Under each side of a 29 kg spraying helicopter runs a skid that touches the ground at least from 200 mm ahead of the mast to 230 mm behind it. Two 12.7 mm stubs, notched to suit it and leaning 12° inward, are welded on top at 184 mm ahead and 173 mm behind, and a wheel fork is welded to its front end: the axle is 308 mm ahead of the mast and 29 mm above the skid's axis, and the fork's back face, 40 mm behind the axle, is square to a line that rises forward at 32°. A firm landing puts 290 N on the rear end, the wheel carries up to 140 N when the tail is lifted, fertiliser and mud get everywhere, and we need 600 a year.

One bent tube does the whole job: a flat run, then a toe that rises to the fork. The bend has a radius of 40 mm and starts about 210 mm ahead of the mast. The rear end is 258 mm behind it.

The landing load sets the tube. From the rear stub's edge to the end is 79 mm, so 290 N gives 23 N m. A 12 × 1.5 mm tube has a section modulus of 116 mm³ and sees about 200 MPa, inside what 6061-T6 stands. A 10 mm tube of the same wall would see about 310 MPa and bend. The whole machine coming down on one rear end would bend the 12 mm tube too, which I accept for its weight.

At the front, 140 N on the wheel, 118 mm from the stub, gives about 140 MPa.

The tube is bent and welded in the softer T4 temper, then aged to bring its strength up, and powder-coated. A drop test has to show that the welds keep enough of it.

A ribbed plastic plug for a 9 mm bore, with a head no wider than 12 mm, closes the rear end. Without it, mud and fertiliser get into the bore, which the powder hardly reaches, and eat the tube from inside. It is pushed in with a little sealant after coating: the fork's weld needs the open end as a vent, and the oven would soften the plug.

The model, in build123d:

```python
"""Skid."""

from build123d import *

LEG_WALL = 1.5
LEG_BEND = 40
SKID_D = 12
SKID_END = 258  # a plastic plug closes this end after coating
SKID_KNEE = -222
SKID_Z = SKID_D / 2
WELD_GAP = 0.1
WHEEL_X = -308
WHEEL_Z = 35
FORK_BACK = 40


def bent_tube(corners, radius, d, wall):
    with BuildLine(mode=Mode.PRIVATE) as path:
        FilletPolyline(*corners, radius=radius)
    start = Plane(Vector(corners[0]), z_dir=Vector(corners[1]) - Vector(corners[0]))
    sweep(Face(Wire.make_circle(d / 2, start), [Wire.make_circle(d / 2 - wall, start)]), path.wire())


SKID_TOE = Vector(WHEEL_X + FORK_BACK + WELD_GAP, 0, WHEEL_Z - SKID_Z)
SKID_PATH = [(SKID_END, 0, 0), (SKID_KNEE, 0, 0), tuple(SKID_TOE)]

with BuildPart() as skid:
    bent_tube(SKID_PATH, LEG_BEND, SKID_D, LEG_WALL)

result = skid.part
```
